The fixed outside part of an opening boat window fills a 347 x 171 mm, R52 cut-out, overlaps the wall on a 6 x 3 mm foam tape, and may project 5 mm outside and reach 12 mm inward. From the cut-out's centre on the wall's outer face, z inward, it takes twelve M5 clamping screws (2 kN each, tips at z = 1 to 6) at (±50, ±80.5), (±132.9, ±79.1) and (±168.5, ±30), and four M5 screws (165 N each) at (±92, ±77.5), holding feet 20 mm wide above and 18 mm below that stand on 0.5 mm packers (normally one each, at most two) at z = 9.5 and mustn't turn. A rubber seal lies at z = 9.5, with a hooked foot 3 mm deep and 8.2 mm wide, including a 1 mm slit to be closed, on a 300 x 124 mm, R28.5 loop; the frame must leave 250 x 90 mm clear, seat an insect screen, and keep out salt water at 0.14 bar. The yearly need is 8,000.

A leak-free closed ring with sixteen threads suits die casting, and 8,000 a year pays for the die. The material is the low-copper aluminium AlSi10Mg, powder coated against salt; the commoner A380 holds 3 to 4% copper and would corrode sooner.

The spigot is 346 x 170 mm, which leaves 0.5 mm a side in the cut-out. The flange overlaps the wall by 10 mm and is 4 mm thick; its 2 mm channel squeezes the tape by a third. All holes are blind and stop 1.9 mm short of the outside, so no screw can leak.

Pockets lighten the spigot between the bosses, with 2 mm braces against twisting and 3° of draft. The seal's groove is cast open, then undercut. Its 6.5 mm mouth closes the foot's slit and squeezes the rubber by 0.7 mm. Gaps in the 1.5 mm high rim hold the four feet with 0.2 mm of play a side. The opening is 287 x 111 mm, with a 1.5 mm step for the screen.

The model, in FreeCAD:

```python
"""Outer frame."""

import FreeCAD as App
import Part
from FreeCAD import Vector
from math import copysign, cos, radians, sin, tan

SPAN_X, SPAN_Y = 243, 67
CUT_OUT_R = 52  # mates with the 347 x 171 R52 cut-out
CAST_DRAFT = 3
FLANGE_R, FLANGE_T, FLANGE_BEVEL = 62, 4, 1.5
SPIGOT_R, SPIGOT_IN_R, SPIGOT_Z = CUT_OUT_R - 0.5, 49.2, 11
THROAT_R, THROAT_Z, SILL_R, SILL_W, SHELF_Z, SCREEN_SEAT = 22, 3.5, 35.5, 4.5, 9.5, 1.5
BED_R = 57
BED_W = 6
BED_DEPTH = 2
CAVITY_W, CAVITY_Z, DOVETAIL = 6.5, 6.5, 76
POCKET_IN_R, POCKET_R, POCKET_Z, POCKET_CORNER, BOSS_D, BRACE_T, SEAT_PLAY = 36.5, 49, -1, 1.2, 9.5, 2, 0.2
THREAD = 5
TAP_DRILL = 4.2
THREAD_Z = -0.8
DRILL_Z = -2.1
SCREW_R, SCREW_X, SCREW_Y, SCREW_ANGLE = 47, 50, 30, 14
BULB_R = 28.5
FIT_X = 92
AXIS_Y = 77.5
POST_W = 20
CATCH_W = 18
FITTINGS = [(sx * FIT_X, sy * AXIS_Y) for sy in (1, -1) for sx in (-1, 1)]
CORNER_SCREW = (SPAN_X / 2 + SCREW_R * sin(radians(SCREW_ANGLE)), SPAN_Y / 2 + SCREW_R * cos(radians(SCREW_ANGLE)))
CLAMP_SCREWS = [(sx * x, sy * y) for sx, sy in ((1, 1), (-1, 1), (-1, -1), (1, -1))
                for x, y in ((SCREW_X, SPAN_Y / 2 + SCREW_R), CORNER_SCREW, (SPAN_X / 2 + SCREW_R, SCREW_Y))]


def outline(r):
    return Part.makePlane(SPAN_X, SPAN_Y, Vector(-SPAN_X / 2, -SPAN_Y / 2, 0)).makeOffset2D(r)


def dovetail(width):
    """The section of the gasket's cavity, by its width at the shelf."""
    half, flare = width / 2, (SHELF_Z - CAVITY_Z) / tan(radians(DOVETAIL))
    return [(BULB_R + half, SHELF_Z), (BULB_R + half + flare, CAVITY_Z),
            (BULB_R - half - flare, CAVITY_Z), (BULB_R - half, SHELF_Z)]


def frame_pockets():
    """The spigot is cored from the cabin side, between its bosses and the braces that keep it from twisting."""
    lands = [outline(POCKET_IN_R)]
    for x, y in CLAMP_SCREWS + FITTINGS:
        lands.append(Part.Face(Part.Wire(Part.makeCircle(BOSS_D / 2, Vector(x, y, 0)))))
    for x, y in FITTINGS:
        lands.append(Part.makePlane(BRACE_T, 20, Vector(x - BRACE_T / 2, y - 10, 0)))
    for x, y in CLAMP_SCREWS:
        if abs(y) > SCREW_Y:  # a vee from each clamp screw of the long sides to the fitting beside it
            fitting = Vector(copysign(FIT_X, x), y, 0)
            apex = Vector((x + fitting.x) / 2, copysign(SPAN_Y / 2 + POCKET_IN_R - 1, y), 0)
            for end in (Vector(x, y, 0), fitting):
                brace = end - apex
                side = Vector(-brace.y, brace.x, 0) * (BRACE_T / 2 / brace.Length)
                lands.append(Part.Face(Part.makePolygon(
                    [apex + side, apex - side, end - side, end + side, apex + side])))
    plan = outline(POCKET_R).cut(lands)

    inset = (SHELF_Z - POCKET_Z) * tan(radians(CAST_DRAFT))
    for face in plan.Faces:
        core = face.makeOffset2D(-POCKET_CORNER)
        top = core.makeOffset2D(POCKET_CORNER).Wires[0].translated(Vector(0, 0, SHELF_Z))
        bottom = core.makeOffset2D(POCKET_CORNER - inset).Wires[0].translated(Vector(0, 0, POCKET_Z))
        pocket = Part.makeLoft([top, bottom], True, True)
        yield pocket.makeFillet(0.6, [e for e in pocket.Edges if e.BoundBox.ZMax < POCKET_Z + 0.1])


def frame_casting():
    bed_in, bed_out, lean = BED_R - BED_W / 2, BED_R + BED_W / 2, 0.3
    screen_r, screen_z = THROAT_R + SCREEN_SEAT, SHELF_Z - SCREEN_SEAT  # the seat of a flyscreen, under the gasket's lip
    section = [
        (FLANGE_R, 0), (bed_out + lean, 0), (bed_out, -BED_DEPTH), (bed_in, -BED_DEPTH), (bed_in - lean, 0),
        (SPIGOT_R, 0), (SPIGOT_R - lean, SPIGOT_Z), (SPIGOT_IN_R + lean / 2, SPIGOT_Z), (SPIGOT_IN_R, SHELF_Z),
        *dovetail(CAVITY_W),
        (screen_r + lean, SHELF_Z), (screen_r, screen_z), (THROAT_R, screen_z), (THROAT_R + lean, THROAT_Z),
        (SILL_R - SILL_W, THROAT_Z), (SILL_R, -FLANGE_T),
        (FLANGE_R - FLANGE_BEVEL, -FLANGE_T), (FLANGE_R - lean / 4, FLANGE_BEVEL - FLANGE_T),
    ]
    # the section of the ring is drawn as (radius, z)
    profile = Part.Face(Part.makePolygon([Vector(r, 0, z) for r, z in section + section[:1]]))
    corners = [Vector(sx * SPAN_X / 2, sy * SPAN_Y / 2, 0) for sx, sy in ((1, 1), (-1, 1), (-1, -1), (1, -1))]
    ring = []
    for i, corner in enumerate(corners):
        start = profile.rotated(Vector(0, 0, 0), Vector(0, 0, 1), 90 * i).translated(corner)
        ring.append(start.revolve(corner, Vector(0, 0, 1), 90))
        ring.append(start.extrude(corners[i - 1] - corner))
    frame = ring[0].multiFuse(ring[1:]).removeSplitter()

    frame = frame.cut(list(frame_pockets()))

    boss_r, boss_h = SPIGOT_R - SCREW_R - lean, SPIGOT_Z - SHELF_Z
    boss_top_r = boss_r - boss_h * tan(radians(CAST_DRAFT))
    frame = frame.fuse([Part.makeCone(boss_r, boss_top_r, boss_h, Vector(x, y, SHELF_Z)) for x, y in CLAMP_SCREWS])

    seats = []
    for (x, y), width in zip(FITTINGS, (POST_W, POST_W, CATCH_W, CATCH_W)):
        # seats keep the feet from turning
        half, flare = width / 2 + SEAT_PLAY, SPIGOT_Z * tan(radians(CAST_DRAFT))
        low, high = SHELF_Z, SHELF_Z + SPIGOT_Z
        seat = Part.makePolygon([
            Vector(x - half, y - 10, low), Vector(x + half, y - 10, low),
            Vector(x + half + flare, y - 10, high), Vector(x - half - flare, y - 10, high),
            Vector(x - half, y - 10, low),
        ])
        seats.append(Part.Face(seat).extrude(Vector(0, 20, 0)))
    return frame.cut(seats)


holes = []
for x, y in CLAMP_SCREWS + FITTINGS:  # blind, so that they can't leak
    holes.append(Part.makeCylinder(THREAD / 2, SPIGOT_Z - THREAD_Z, Vector(x, y, THREAD_Z)))
    holes.append(Part.makeCylinder(TAP_DRILL / 2, SPIGOT_Z - DRILL_Z, Vector(x, y, DRILL_Z)))

result = frame_casting().cut(holes).removeSplitter()
Part.show(result)
```
